The spray tank of a drone drains through a neck in its floor. I need the piece that closes this neck and passes the liquid on to a hose elbow; 3,000 a year.

The neck points down. Its thread is a square groove, 38 mm at the root, 40 mm over the crests, 3 mm pitch and 1.8 mm wide. The mouth is 28 mm across. A solid rubber gasket, 39.6 x 30 x 2 mm, seals on the neck's end and is squeezed to 1.7 mm; it must not drop out when the piece is taken off for cleaning. Below, a bought swivel elbow screws in with a G1/4 thread and seals on a face 18 mm across.

It is undone by hand, wet and gloved. The piece may reach 14 mm below the neck's end and 15 mm up round it. Crop chemicals run through it, at 5 kPa at most.

At 5 kPa the liquid pushes with only about 6 N, so chemicals and handling decide. Polypropylene suits both, and it is flexible enough to strip off a threaded core.

That sets the thread: two turns of a rounded bead, 0.95 mm high, in a bore of 40.7 mm. The bead runs in the neck's square groove and jumps off the core as the piece is ejected. It also narrows the bore to 38.8 mm, so the 39.6 mm gasket stays behind it when the outlet is off.

The skirt reaches 11 mm up the neck and is 2.4 mm thick. Twelve ribs on it stand about 1.5 mm proud for wet gloves.

The floor is 3 mm thick. In its middle a boss of 19 mm gives the elbow its sealing face and 7 mm of G1/4 thread, tapped after moulding. It ends 8.7 mm below the neck's end, which keeps the elbow high off the ground.

CAD program (FreeCAD, mm):

```python
"""Outlet. z = 0 is the end of the tank's drain neck; the banjo screws into the boss underneath."""

import math
import FreeCAD as App
import Part
from FreeCAD import Vector

DRAFT = 1
SLOPE = math.tan(math.radians(DRAFT))
LEAD_IN = 0.5
SQUEEZED = 1.7
FLANK_PLAY, BEAD_PLAY = 0.08, 0.3  # on the loaded flanks, and in the grooves' width
BEAD_FLANK, BEAD_TURNS, BEAD_R = 30, 2, 0.4  # the thread is a round bead that strips off the core
OUTLET_BEAD = (0.95, 0.35)
NECK_GROOVE_FROM = -3
DRAIN_D = 38
DRAIN_PITCH, DRAIN_DEPTH, DRAIN_RIDGE, OUTLET_NUT, OUTLET_FLOOR, OUTLET_RIBS = 3, 1, 1.2, 11, 3, 12
OUTLET_BOSS_D = 19
OUTLET_BOSS = 7
PORT_THREAD = 13.16
PORT_CORE = 11


def helical(base, tip, land, flank, pitch, start, turns, radius):
    """A right-handed inward ridge about Z, turn by turn: from the radius base to its land at the radius tip, rising from start on +X."""
    foot = base + 0.2
    half = land / 2 + math.tan(math.radians(flank)) * (foot - tip)
    lean = math.radians(flank)
    bend = math.radians(90 - flank) / 2
    trim = radius * math.tan(bend)  # what the rounding takes off the land and the flank

    def corner(side):
        on_flank = Vector(tip + trim * math.cos(lean), 0, side * (land / 2 + trim * math.sin(lean)))
        middle = Vector(tip + radius * (1 - math.cos(bend)), 0, side * (land / 2 - trim + radius * math.sin(bend)))
        on_land = Vector(tip, 0, side * (land / 2 - trim))
        return on_flank, middle, on_land

    low, high = corner(-1), corner(1)
    bottom, top = Vector(foot, 0, -half), Vector(foot, 0, half)
    section = Part.Wire([
        Part.LineSegment(bottom, low[0]).toShape(),
        Part.Arc(*low).toShape(),
        Part.LineSegment(low[2], high[2]).toShape(),
        Part.Arc(high[2], high[1], high[0]).toShape(),
        Part.LineSegment(high[0], top).toShape(),
        Part.LineSegment(top, bottom).toShape(),
    ])
    path = Part.Wire(Part.makeHelix(pitch, pitch, base))
    turn = path.makePipeShell([section], True, True)
    return [turn.translated(Vector(0, 0, start + k * pitch)) for k in range(turns)]


DRAIN = (DRAIN_D, DRAIN_PITCH, DRAIN_DEPTH, DRAIN_RIDGE)


def revolved(points):
    """A profile of (radius, height) turned about Z."""
    profile = Part.makePolygon([Vector(x, 0, z) for x, z in points + points[:1]])
    return Part.Face(profile).revolve(Vector(0, 0, 0), Vector(0, 0, 1), 360)


def rounded_rectangle(x, length, width, radius, z):
    """A wire at the height z, centred on (x, 0)."""
    corners = []
    for i, (sx, sy) in enumerate([(1, 1), (-1, 1), (-1, -1), (1, -1)]):
        centre = Vector(x + sx * (length / 2 - radius), sy * (width / 2 - radius), z)
        angles = [math.radians(90 * i + a) for a in (0, 45, 90)]
        corners.append([centre + Vector(radius * math.cos(a), radius * math.sin(a), 0) for a in angles])
    edges = []
    for i, corner in enumerate(corners):
        edges.append(Part.Arc(*corner).toShape())
        edges.append(Part.LineSegment(corner[2], corners[(i + 1) % 4][0]).toShape())
    return Part.Wire(edges)


def nut_bore(neck, bead):
    d, _, depth, _ = neck
    return d + 2 * (depth + bead[1])


def nut_bead(neck, bead, neck_z, side):
    """The moulded thread that runs in a neck's groove from its second turn on, and bears on the groove's upper (side 1) or lower (-1) wall."""
    (_, pitch, _, ridge), (height, play) = neck, bead
    r = nut_bore(neck, bead) / 2
    land = pitch - ridge - BEAD_PLAY - 2 * (height - play) * math.tan(math.radians(BEAD_FLANK))
    start = neck_z + NECK_GROOVE_FROM + pitch + side * (BEAD_PLAY / 2 - FLANK_PLAY)
    return helical(r, r - height, land, BEAD_FLANK, pitch, start, BEAD_TURNS, BEAD_R)


OUTLET_BORE = nut_bore(DRAIN, OUTLET_BEAD)
OUTLET_END = -SQUEEZED - OUTLET_BOSS


def outlet_bore():
    r, core = OUTLET_BORE / 2, PORT_CORE / 2
    return revolved([(0, OUTLET_NUT), (r + LEAD_IN, OUTLET_NUT), (r, OUTLET_NUT - 1), (r - SLOPE * (OUTLET_NUT - 1 + SQUEEZED), -SQUEEZED),
                     (core, -SQUEEZED), (core - 0.1, OUTLET_END), (0, OUTLET_END)])


tapped_port = True

r, boss, floor = OUTLET_BORE / 2 + 2.4, OUTLET_BOSS_D / 2, -SQUEEZED - OUTLET_FLOOR
part = revolved([(0, OUTLET_NUT), (r, OUTLET_NUT), (r - 0.3, floor + 1), (r - 1.3, floor), (boss + 1, floor), (boss, floor - 1),
                 (boss - 0.1, OUTLET_END), (0, OUTLET_END)])

# ribs for the fingers
inset = SLOPE * OUTLET_NUT
rib = Part.makeLoft([rounded_rectangle(r, 3, 4, 0.8, OUTLET_NUT),
                     rounded_rectangle(r, 3 - 2 * inset, 4 - 2 * inset, 0.8 - inset, 0)], True, True)
ribs = [rib.rotated(Vector(0, 0, 0), Vector(0, 0, 1), i * 360 / OUTLET_RIBS) for i in range(OUTLET_RIBS)]
part = part.multiFuse(ribs).removeSplitter()

part = part.cut(outlet_bore())
for turn in nut_bead(DRAIN, OUTLET_BEAD, DRAIN_PITCH, -1):
    part = part.fuse(turn)
if tapped_port:
    part = part.cut(Part.makeCylinder(PORT_THREAD / 2, OUTLET_BOSS, Vector(0, 0, OUTLET_END)))

result = part
Part.show(result)
```
